- Closes the open lower end of a round tube in a robot's arm. The tube houses a motor that must stay dry and clean.
- Datum: the tube's mouth. The arm's shoulder axis crosses the tube exactly there.
- Tube: aluminium, 86 mm outside, 80 mm bore. The motor's rear end is 40 mm inside.
- The cap swings with the arm, 220 degrees about the shoulder axis, over the turret's hood. Keep everything within 100 mm of that axis.
- The arm's side members leave 54 mm on either side of the tube's axis.
- No working load; knocks, rain and hosing.
- It needn't come off in service: the tube draws off the motor with the cap on it.
- 10 a year.

A round, closed end on a round tube is lathe work, and at ten a year a turned cup costs no tooling. I use 6061-T6, like the aluminium it joins.

A spigot of 79.8 mm enters the bore by 14 mm. That leaves 0.1 mm a side for adhesive, which both holds and seals, so no screws pierce the tube. The motor is still 26 mm away.

Outside, the cap carries on the tube's 86 mm and stands 72 mm out. A 10 mm radius at its end edge brings the furthest point to 80 mm from the shoulder axis, inside the 100 allowed. A square edge would stand at 84 mm and take the knocks.

The wall and the end are 6 mm thick, which stands up to being hit. The inside is bored to 74 mm right through the spigot, in one setting, with a 4 mm radius in the corner.

The part in OpenSCAD (millimetres):

```openscad
// Drive tube cap.

$fn = 180;

LEAD_IN = 0.5;
DRIVE_TUBE_D = 86;
DRIVE_TUBE_BORE = 80;
DRIVE_TUBE_Z = 0;
TUBE_CAP_Z = -72;

top = DRIVE_TUBE_Z + 14;
outer_r = DRIVE_TUBE_D / 2;
spigot_r = (DRIVE_TUBE_BORE - 0.2) / 2;
inner_r = 74 / 2;
floor_z = TUBE_CAP_Z + 6;
outer_fillet = 10;
inner_fillet = 4;

// Points along an arc about centre, from angle a to angle b.
function arc(centre, r, a, b, n = $fn / 4) =
    [for (i = [0 : n]) let (t = a + (b - a) * i / n) centre + r * [cos(t), sin(t)]];

rotate_extrude()
    polygon(concat(
        [[0, TUBE_CAP_Z]],
        arc([outer_r - outer_fillet, TUBE_CAP_Z + outer_fillet], outer_fillet, -90, 0),
        [
            [outer_r, DRIVE_TUBE_Z - LEAD_IN],
            [outer_r - LEAD_IN, DRIVE_TUBE_Z],
            [spigot_r, DRIVE_TUBE_Z],
            [spigot_r, top - LEAD_IN],
            [spigot_r - LEAD_IN, top],
            [inner_r + LEAD_IN, top],
            [inner_r, top - LEAD_IN]
        ],
        arc([inner_r - inner_fillet, floor_z + inner_fillet], inner_fillet, 0, -90),
        [[0, floor_z]]
    ));
```
